In a prosthetic knee, the upper frame rocks by 2° on the shank about a low cross axle. The datum is the middle of this axle, on its axis.

- The shank has reamed 10.00 mm holes in plastic, out to 19 mm each side. The axle must neither turn nor wander in them.
- The frame's two bushes, 10.2 mm in bore, run on it from 19.15 to 32 mm each side.
- Nothing may stand out past 34 mm each side.
- A vertical 30 mm tube is pushed in afterwards. Its centre line lies 19 mm behind the axle's axis.
- Only the axle's ends can be seen once it is in, and the fitter must be able to judge and correct its angle.
- Worst load: 4.5 kN, mostly downward, shared by the two bushes.
- Salt water and sand; 1,500 a year.

The tube's surface comes to 19 − 15 = 4 mm from the axis, so a plain 10 mm axle would stand 1 mm in its way. I mill a flat 3 mm from the axis, which leaves 1 mm. It is 18 mm long, so the tube still passes with the axle 3 mm off centre, and 1 mm radii soften its ends. A slot 1.2 mm wide in one end face shows the flat's angle and takes a screwdriver. But the slot looks the same after half a turn, and with the flat to the front the axle stands 1 mm in the tube's way. So I punch a dot 1 mm wide into the slotted end, beside the slot and 3 mm from the centre towards the flat. The fitter sets the slot level, with the dot to the rear.

Each bush carries 2.25 kN, centred 6.6 mm outside the shank: 15 N·m. At the flat that gives about 160 MPa. Cold-drawn 316 yields at 450 MPa and stands salt water, so I turn the axle from that bar and grind it.

The diameter is 10.03 mm, for 0.03 mm of grip in the shank's holes. It is 66 mm long, which covers both bushes and stays 1 mm inside the limit. Chamfers of 0.4 mm start it in the holes.

The part in build123d (millimetres):

```python
"""Control axle, stood on end: z runs along it from the datum, and -x is the rear, where the tube passes."""

from build123d import *

DRAFT = 0.7
EDGE = 0.4
CONTROL_AXLE_D, CONTROL_AXLE_Y, AXLE_SLOT = 10, 33, (1.2, 1.5)
AXLE_FLAT, AXLE_FLAT_R = (18, 3), 1  # length, and distance from the axis: the tube lies in it, and passes with the axle 3 off centre or 15 degrees off level
AXLE_DOT, AXLE_DOT_AT = 1, (-3, 2)  # width, and place on the slotted end: beside the slot, on the flat's side
GRIP = 0.03


def outline(*corners):
    """A polygon; a third number rounds that corner."""
    area = sum(a[0] * b[1] - b[0] * a[1] for a, b in zip(corners, corners[1:] + corners[:1]))
    with BuildSketch() as sketch:
        Polygon(*[c[:2] for c in (corners if area > 0 else corners[::-1])], align=None)
        for c in corners:
            if len(c) > 2:
                fillet(sketch.vertices().sort_by_distance((c[0], c[1], 0))[0], c[2])
    return sketch.sketch


def top_view(*half):
    """An outline in (x, y) from its half."""
    return outline(*half, *[(c[0], -c[1], *c[2:]) for c in reversed(half) if c[1]])


def drafted(sketch, plane, depth, angle=DRAFT):
    """The sketch drawn out from the plane, narrowing by the draft."""
    with BuildPart() as prism:
        for face in sketch.faces():
            extrude(face, depth, dir=(0, 0, 1), taper=angle)
    return prism.part.moved(plane.location)


def across(sketch, half=50):
    """An outline in (x, z) drawn out to both sides."""
    return drafted(sketch, Plane.XZ.offset(-half), 2 * half, 0)


def rims(part, radius):
    """The circular edges of that radius, from the lowest up."""
    return part.edges().filter_by(GeomType.CIRCLE).filter_by(lambda edge: abs(edge.radius - radius) < 0.001).sort_by(Axis.Z)


r, y = (CONTROL_AXLE_D + GRIP) / 2, CONTROL_AXLE_Y
with BuildPart() as axle:
    Cylinder(r, 2 * y)
    chamfer(rims(axle.part, r), EDGE)
    add(across(top_view((-2 * r, AXLE_FLAT[0] / 2), (-AXLE_FLAT[1], AXLE_FLAT[0] / 2, AXLE_FLAT_R))), mode=Mode.SUBTRACT)
    with Locations((0, 0, -y)):  # the slot clocks the flat, but for half a turn
        Box(4 * r, AXLE_SLOT[0], 2 * AXLE_SLOT[1], mode=Mode.SUBTRACT)
    with Locations((*AXLE_DOT_AT, -y)):  # the punched dot settles the half turn: it goes to the rear
        Cone(AXLE_DOT, 0, AXLE_DOT, mode=Mode.SUBTRACT)

result = axle.part
```
